This part holds the cell and circuit board of a palm-sized talking toy and presses its screen frame forward. From the seam's centre (X across, Y up, Z rearward, mm), the frame's Ø44–50 flange ends at Z−14.3 with pips 0.3 high, where the case is 58.7 square inside; Ø4.4 bosses at (±21, ±21), which take 2 mm case screws from behind, end at Z−7, and columns press forward at Z−5.6; the 43×30×8 cell centres on Y−2.2; the board's underside, at Z−2.65, has 1.7×6 screws at (±24.3, −12.5) and (−8.5, −26.6), and Ø2 holes at (±16, 15.3). A 9 wide flex passes at X0, Y−21 to −28, hanger pockets 26 wide reach down to Y26.15, wires must stay clear of side plugs reaching X±27.2, and 50 N lands on the board at (10.6, −21), beside a USB socket at (−8.5, −21); yearly need, 3,000, for use at up to 50 °C.

One ABS moulding does the clamping, carrying and shielding. Its 1.4 mm plate lies at Z−14.1 and flattens the frame's pips by 0.1 mm, so the screen frame cannot rattle. Four sleeves with 4.7 mm bores drop over the bosses, and the case's own columns clamp them.

Tray walls 1 mm thick at the tip leave 44 x 31 mm for the cell, 0.5 mm a side, and stop short of the corners to let its wires out. Three posts take the board's screws and two carry 1.7 mm pins. All are cored from the front, which limits sink marks.

A rib 10 x 1.2 mm stands under the button's load: 50 N on 12 mm² is about 4 MPa. A second rib props the socket. Wings at X±26 stand between the wires and the side plugs. The plate is notched 10 mm wide for the flex and 27.4 mm wide for the hanger's pockets.

CAD program (CadQuery, mm):

```python
"""Carrier."""

import math
import cadquery as cq

SIZE = 66
CORNER_R = 21
DEPTH = 38
WALL = 2
RIB_DRAFT = 0.7
RIB = 1  # at its tip
PLAY = 0.15
LEAD_IN, ROOT_R = 0.3, 0.4
HALF = DEPTH / 2
STRAIGHT = SIZE / 2 - CORNER_R
INSIDE = SIZE / 2 - WALL
FACE_T = 1.5
TAPE_T = 0.2
REBATE_Z = -HALF + FACE_T + TAPE_T
FRONT_FLOOR = REBATE_Z + 1.8
FLANGE_T = 1.2
PIP_H = 0.2
FLEX_W = 9
BAR_D = 6.3
ARCH_OPEN = 9
LEG_X = (ARCH_OPEN + BAR_D) / 2
FOOT_W = 8
FOOT_T = 3.5
POCKET_WALL = 1.2  # round each of the hanger's feet; also the props' thickness
POCKET_W, POCKET_DEPTH = FOOT_W + 2 * (PLAY + POCKET_WALL), FOOT_T + PLAY + POCKET_WALL
CASE_SCREW = 2
CASE_PITCH = 42
BOSS_D, BOSS_TOP = 4.4, -7
PLATE, PLATE_T = 58.2, 1.4
PLATE_Z = FRONT_FLOOR + FLANGE_T + PIP_H
TRAY_Z, TRAY_TOP, TRAY_PLAY = PLATE_Z + PLATE_T, -5.5, 0.5
CELL_L = 43
CELL_W = 30
CELL_Y = -2.2
WING_X, WING_W, WING_TOP = 26, 17, 6.5
PROP_X, PROP_L = 10.6, 10  # the ribs under the socket and the switch
SLEEVE_TOP = BOSS_TOP + PLATE_T
SMALL_SCREW = 1.7
POST_D, POST_CORE, PILOT_L = 3.8, 1.7, 5.6
CONTROLS_Y = -21  # the line of the port and the button
USB_AT = (-8.5, CONTROLS_Y)
BOARD_T = 1
BOARD_TOP = -1.65
BOARD_Z = BOARD_TOP - BOARD_T
USB_SCREW = (USB_AT[0], CONTROLS_Y - 5.6)
CUP_SCREWS = [(x, -12.5) for x in (-24.3, 24.3)]
BOARD_SCREWS = [USB_SCREW, *CUP_SCREWS]
BOARD_PINS = [(x, 15.3) for x in (-16, 16)]
BOARD_HOLE, PIN_TOP = 2, BOARD_TOP + 2
CASE_SCREWS = [(x * CASE_PITCH / 2, y * CASE_PITCH / 2) for x in (-1, 1) for y in (-1, 1)]


def lean(height):
    return abs(height) * math.tan(math.radians(RIB_DRAFT))


def cones(points, root_d, tip_d, root, tip):
    """Cones at the points, from root up or down to tip."""
    cone = cq.Solid.makeCone(
        root_d / 2, tip_d / 2, abs(tip - root), cq.Vector(0, 0, root), cq.Vector(0, 0, math.copysign(1, tip - root))
    )
    return cq.Workplane("XY").pushPoints(points).eachpoint(lambda loc: cone.moved(loc))


def peg(points, d, root, tip):
    """Drafted rounds at the points, d across at their tips."""
    return cones(points, d + 2 * lean(tip - root), d, root, tip)


def lead_in(points, d, mouth, toward):
    """Cutters that chamfer the mouths of bores of d at the points."""
    return cones(points, d + 2 * LEAD_IN, d - 2 * LEAD_IN, mouth, mouth + math.copysign(2 * LEAD_IN, toward))


def rib(points, length, width, root, tip):
    """Drafted blades at the points, length by width at their tips."""
    grow = 2 * lean(tip - root)
    return (
        cq.Workplane("XY", origin=(0, 0, root))
        .pushPoints(points)
        .rect(length + grow, width + grow)
        .extrude(tip - root, taper=RIB_DRAFT)
    )


def notch(length, width, y):
    """A cutter through the plate with rounded corners, centred at y."""
    return (
        cq.Workplane("XY", origin=(0, y, PLATE_Z))
        .rect(length, width)
        .extrude(PLATE_T)
        .edges("|Z")
        .fillet(1)
    )


def roots(part, z):
    """The edges where posts, ribs and walls rise from the flat face at z."""
    floor = part.faces("|Z").filter(lambda f: abs(f.Center().z - z) < 0.01).val()
    return [edge for wire in floor.innerWires() for edge in wire.Edges()]


tray_l, tray_w = CELL_L + 2 * TRAY_PLAY + RIB, CELL_W + 2 * TRAY_PLAY + RIB
sleeve_bore = BOSS_D + 2 * PLAY

flex_top = CELL_Y - tray_w / 2 - RIB - 0.2
carrier = (
    cq.Workplane("XY", origin=(0, 0, PLATE_Z))
    .rect(PLATE, PLATE)
    .extrude(PLATE_T)
    .edges("|Z")
    .fillet(PLATE / 2 - STRAIGHT)
    .cut(notch(FLEX_W + 1, SIZE / 2, flex_top - SIZE / 4))  # the flex passes here
    .cut(notch(2 * LEG_X + POCKET_W + 1.4, 2 * POCKET_DEPTH + 1.2, INSIDE))  # clears the hanger's pockets
)

# the cell's tray, open at its corners for the leads
tray_ends = [(0, CELL_Y - tray_w / 2), (0, CELL_Y + tray_w / 2)]
tray_sides = [(-tray_l / 2, CELL_Y), (tray_l / 2, CELL_Y)]
carrier = carrier.union(rib(tray_ends, CELL_L - 19, RIB, TRAY_Z, TRAY_TOP))
carrier = carrier.union(rib(tray_sides, RIB, CELL_W - 18, TRAY_Z, TRAY_TOP))

# wings keep the wires off the side plugs, and the board's edge, at X±25, backs them
carrier = carrier.union(rib([(-WING_X, 0), (WING_X, 0)], RIB, WING_W, TRAY_Z, WING_TOP))

# prop the board under the socket and under the switch
props = [(-PROP_X, CONTROLS_Y), (PROP_X, CONTROLS_Y)]
carrier = carrier.union(rib(props, PROP_L, POCKET_WALL, TRAY_Z, BOARD_Z))

carrier = carrier.union(peg(CASE_SCREWS, sleeve_bore + 2 * RIB, TRAY_Z, SLEEVE_TOP))
carrier = carrier.union(peg(BOARD_SCREWS + BOARD_PINS, POST_D, TRAY_Z, BOARD_Z))
carrier = carrier.newObject(roots(carrier, TRAY_Z)).fillet(ROOT_R)

# sleeves for the case screws
carrier = (
    carrier.cut(peg(CASE_SCREWS, sleeve_bore, PLATE_Z, BOSS_TOP))
    .cut(lead_in(CASE_SCREWS, sleeve_bore + 2 * lean(BOSS_TOP - PLATE_Z), PLATE_Z, 1))
    .cut(cq.Workplane("XY").pushPoints(CASE_SCREWS).circle(CASE_SCREW / 2 + PLAY).extrude(HALF, both=True))
)

# cored pilots of 0.8 d with their lead-ins, for thread-forming screws
pilot_d = 0.8 * SMALL_SCREW
carrier = (
    carrier.cut(peg(BOARD_SCREWS, pilot_d - lean(PILOT_L), BOARD_Z, BOARD_Z - PILOT_L))
    .cut(lead_in(BOARD_SCREWS, pilot_d, BOARD_Z, -1))
    .cut(peg(BOARD_SCREWS, POST_CORE, PLATE_Z, BOARD_Z - PILOT_L - RIB))
)

# pins for the board
carrier = (
    carrier.cut(peg(BOARD_PINS, POST_CORE, PLATE_Z, BOARD_Z - PLATE_T))
    .union(peg(BOARD_PINS, BOARD_HOLE - 2 * PLAY, BOARD_Z, PIN_TOP))
    .edges("%CIRCLE")
    .filter(lambda e: abs(e.Center().z - PIN_TOP) < 0.01)
    .chamfer(LEAD_IN)
)

result = carrier
```
